Two of these shafts in each robot wrist, 3,000 a year, take torque from a hypoid ring gear near the wrist's middle plane out to a spur train in the fork's ear. From that plane, the ring gear's hub has a 17 mm bore with a 5 × 32 mm key and lies from 13 to 48 mm, the next spur gear has 66 teeth of module 1.5 from 68 to 80 mm on an axis 64.45 mm away, and 15 × 35 × 11 mm angular bearings sit from 1.5 to 12.5 mm and from 81 to 92 mm, the outer one already fixed in a cover that goes on last, each with a 0.5 mm shim on the side toward the gears. The shaft passes 54 N·m at the peak and 23 N·m steadily, at up to 710 rpm in oil.

The mating gear and its distance leave 20 teeth for this shaft. At 54 N·m they push with 3.6 kN, and across 12 mm of face their roots see about 620 MPa for a moment, 270 MPa in steady running. That rules out plain steel. The shaft is 16MnCr5, turned, key-seated, hobbed and case-hardened, with the teeth cut in one piece with it.

The inner parts go on from the inner end: the ring gear onto a 17 mm press seat, up to a 22 mm shoulder, then shim and bearing. The key's seat is 3 mm deep. The 14 mm of core under it carries the peak torque at 100 MPa.

Between shoulder and teeth the shaft stays at 22 mm, under the 26 mm root circle, so the hob runs out freely. The inner journal is pressed. The outer one is 4 µm under size, so the cover with its bearing slides on by hand. Journals, seat and flanks are ground after hardening.

The part in FreeCAD (millimetres):

```python
"""Cross shaft."""

import math
import FreeCAD as App
import Part
from FreeCAD import Vector

X, Z = Vector(1, 0, 0), Vector(0, 0, 1)


def polar(r, degrees):
    return r * math.cos(math.radians(degrees)), r * math.sin(math.radians(degrees))


def k5(bore):
    """A bearing's press seat on a shaft, at the middle of its tolerance."""
    return bore + (0.006 if bore < 30 else 0.01)


def h5(bore):
    """A seat that its inner ring is pushed onto by hand."""
    return bore - (0.004 if bore < 30 else 0.006)


LEAD_IN = 0.5
PRESS = 0.02
SHIM = 0.5
KEY, KEY_LONG = 5, 32  # DIN 6885 A: square, long
KEY_PROUD = 2
GEAR_SEAT = 17
JOURNAL = k5(15)
FREE_JOURNAL = h5(15)
EAR_OUT = 81
MODULE, COUNT = 1.5, 20
TEETH_START, TEETH_END = 68, 80
THINNED = 0.02  # its share of the mesh's backlash, in modules
MID_WALL = 13
RING_HUB = 48
START, END = 1.5, EAR_OUT + 11


def spun():
    """The turned piece, with a lead-in chamfer on its outside corners."""
    journal, seat, shoulder = JOURNAL / 2, (GEAR_SEAT + PRESS) / 2, 22 / 2
    tip, collar, free = MODULE * (COUNT + 2) / 2, 21 / 2, FREE_JOURNAL / 2
    c = LEAD_IN
    profile = [
        (0, START), (journal - c, START), (journal, START + c), (journal, MID_WALL),
        (seat - c, MID_WALL), (seat, MID_WALL + c), (seat, RING_HUB),
        (shoulder - c, RING_HUB), (shoulder, RING_HUB + c), (shoulder, TEETH_START),
        (tip - c, TEETH_START), (tip, TEETH_START + c),
        (tip, TEETH_END - c), (tip - c, TEETH_END),
        (collar, TEETH_END), (collar, EAR_OUT - SHIM),
        (free, EAR_OUT - SHIM), (free, END - c), (free - c, END), (0, END),
    ]
    points = [Vector(r, 0, z) for r, z in profile]
    solid = Part.Face(Part.makePolygon(points + points[:1])).revolve(Vector(0, 0, 0), Z, 360)
    # The seam lies in a tooth gap, away from the key seat
    solid.rotate(Vector(0, 0, 0), Z, 180 + 180 / COUNT)
    return solid


def half_tooth(module, count, r, thinner):
    """Half the angle that a 20 degree involute tooth takes at a radius."""
    pitch_r = module * count / 2
    pitch_roll, roll = (math.acos(min(1, pitch_r * math.cos(math.radians(20)) / at)) for at in (pitch_r, r))
    return math.degrees((math.pi * module / 2 - thinner) / 2 / pitch_r + math.tan(pitch_roll) - pitch_roll - math.tan(roll) + roll)


def tooth_gaps():
    """Involute gaps; a tooth stands on +x."""
    m, pitch_r = MODULE, MODULE * COUNT / 2
    backlash = round(m * THINNED, 3)
    root = pitch_r - 1.25 * m
    foot = max(pitch_r * math.cos(math.radians(20)), pitch_r - m)
    top = pitch_r + 1.05 * m
    step = 360 / COUNT

    def flank(middle, side):
        points = []
        for r in (root, foot, pitch_r + 0.1 * m, top):
            half = half_tooth(m, COUNT, r, backlash)
            if r == root:
                half += math.degrees(0.15 * m / r)
            points.append(Vector(*polar(r, middle + side * half), TEETH_START))
        return points

    edges = []
    for k in range(COUNT):
        up, down = flank(k * step, -1), flank(k * step, 1)[::-1]
        following = flank((k + 1) % COUNT * step, -1)
        edges += [
            Part.LineSegment(up[0], up[1]).toShape(),
            Part.Arc(up[1], up[2], up[3]).toShape(),
            Part.LineSegment(up[3], down[0]).toShape(),
            Part.Arc(down[0], down[1], down[2]).toShape(),
            Part.LineSegment(down[2], down[3]).toShape(),
            Part.LineSegment(down[3], following[0]).toShape(),
        ]
    wide = TEETH_END - TEETH_START
    gear = Part.Face(Part.Wire(edges)).extrude(Z * wide)
    return Part.makeCylinder(top + m, wide, Vector(0, 0, TEETH_START)).cut(gear)


def key_seat(middle):
    """A milled flat with rounded corners, open towards +x."""
    sunk = KEY - KEY_PROUD
    floor = GEAR_SEAT / 2 - sunk
    corner = KEY / 2 - 0.01
    arcs = []
    for side, end, start in ((1, 1, 0), (-1, 1, 90), (-1, -1, 180), (1, -1, 270)):
        centre = Vector(floor, side * (KEY / 2 - corner), middle + end * (KEY_LONG / 2 - corner))
        arcs.append([centre + Vector(0, *polar(corner, start + turn)) for turn in (0, 45, 90)])
    edges = []
    for arc, following in zip(arcs, arcs[1:] + arcs[:1]):
        edges += [Part.Arc(*arc).toShape(), Part.LineSegment(arc[2], following[0]).toShape()]
    return Part.Face(Part.Wire(edges)).extrude(X * (sunk + 0.1))


shaft = spun()
shaft = shaft.cut(tooth_gaps())
shaft = shaft.cut(key_seat((MID_WALL + RING_HUB) / 2))

result = shaft
Part.show(result)
```
